A depth camera of 35 g looks out through a window at the front of a floor robot, and needs a support that keeps its aim. Measure from the steel plate below it, with x across the view, y away from the window and z up. The middle of the camera's back is at y 22.6, z 143, and it must look 4° upward; it takes two M3 screws at x ±26. The plate has two M4 threads at x ±11, y 76. A lidar beside the support looks forward between z 11 and z 27, so nothing may stand ahead of y 25 at that height. The robot jolts by up to 2 g on door sills, indoors. There are two cameras on each robot, so 200 are needed a year.

The camera sits 143 mm up and more than 50 mm ahead of its threads. A post straight below it would stand in the lidar's view. I use a leg that slopes back from just under the camera to a short foot at the threads; at lidar height it is more than 50 mm behind the window line.

That is one strip with two bends, laser-cut from 2 mm DC01 and powder coated. The upper bend sets the 4° of upward aim, so no wedge or adjuster is needed.

The leg is 40 mm wide and about 134 mm long, and the camera's middle sits 15 mm above its upper bend. At that 149 mm the stiffness is 3EI/L³, about 5 N/mm. The steel sways too: the camera's 35 g, the head's 18 g and three eighths of the leg's 84 g make 85 g, so 2 g moves the camera 0.3 mm and tilts it 0.2°. A sudden jolt can double that, which is still only a tenth of the 4° of aim. The head widens to 64 mm, only 12 mm high, to reach the camera's screws.

The part in CadQuery (millimetres):

```python
"""Camera bracket. Heights count from the ground: the top of the steel plate is at z 89."""

import cadquery as cq

HOOD_Z = 219
HOOD_TILT = 22
PANE_AT = (41, 15.5)
MEMBER_Z = 83
MEMBER_T = 6
MEMBER_TOP = MEMBER_Z + MEMBER_T
BRACKET_FEET = [(11, 76), (-11, 76)]
DEPTH_LENS, DEPTH_T, DEPTH_RISE = (0, 2, -6.5), 10, 4  # behind their leaning windows the cameras look 4 degrees up: a 58 degree field has the floor from 0.5 m on
DEPTH_SCREWS = [(26, 0), (-26, 0)]
SHEET_T = 2
BEND_R = 2
WIDTH = 40
Z = cq.Vector(0, 0, 1)


def beside(path, t):
    """The corners of a bent sheet's other face, which lies to the left of path."""
    spots, far = [cq.Vector(*p) for p in path], []
    for k, p in enumerate(spots):
        a = (p - spots[k - 1] if k else spots[1] - p).normalized()
        b = (spots[k + 1] - p).normalized() if k + 1 < len(spots) else a
        q = p + Z.cross(a + b) * (t / (1 + a.dot(b)))
        far.append((q.x, q.y))
    return far


def bends(points):
    """Selects the sheet's edges across the two bends, given as (y, z)."""
    first, second = [cq.selectors.NearestToPointSelector((0, y, z)) for y, z in points]
    return first + second


# The camera's back, with z along its view
seat = (
    cq.Workplane("XY")
    .transformed(offset=(0, 0, HOOD_Z), rotate=(90 - HOOD_TILT, 0, 0))
    .transformed(offset=(0, PANE_AT[1], 0))
    .transformed(offset=DEPTH_LENS, rotate=(HOOD_TILT - DEPTH_RISE, 0, 0))
    .transformed(offset=(0, 0, -DEPTH_T))
    .plane
)
top, knee = (seat.toWorldCoords((0, v, 0)).toTuple()[1:] for v in (6, -15))

# Bent sheet
near = [top, knee, (BRACKET_FEET[0][1] - 14, MEMBER_TOP), (BRACKET_FEET[0][1] + 8, MEMBER_TOP)]
far = beside(near, SHEET_T)
sheet = (
    cq.Workplane("YZ")
    .workplane(offset=-WIDTH / 2)
    .polyline(near + far[::-1])
    .close()
    .extrude(WIDTH)
    .edges(bends(near[1:3]))
    .fillet(BEND_R + SHEET_T)
    .edges(bends(far[1:3]))
    .fillet(BEND_R)
)

# Camera plate with its screw holes
plate = (
    cq.Workplane(seat)
    .placeSketch(
        cq.Sketch()
        .rect(64, 12)
        .vertices()
        .fillet(3)
        .reset()
        .push(DEPTH_SCREWS)
        .circle(3.4 / 2, mode="s")
    )
    .extrude(-SHEET_T)
)

# Holes in the foot
feet = (
    cq.Workplane("XY", origin=(0, 0, MEMBER_TOP))
    .pushPoints(BRACKET_FEET)
    .circle(4.5 / 2)
    .extrude(SHEET_T)
)

result = sheet.union(plate).cut(feet)
```
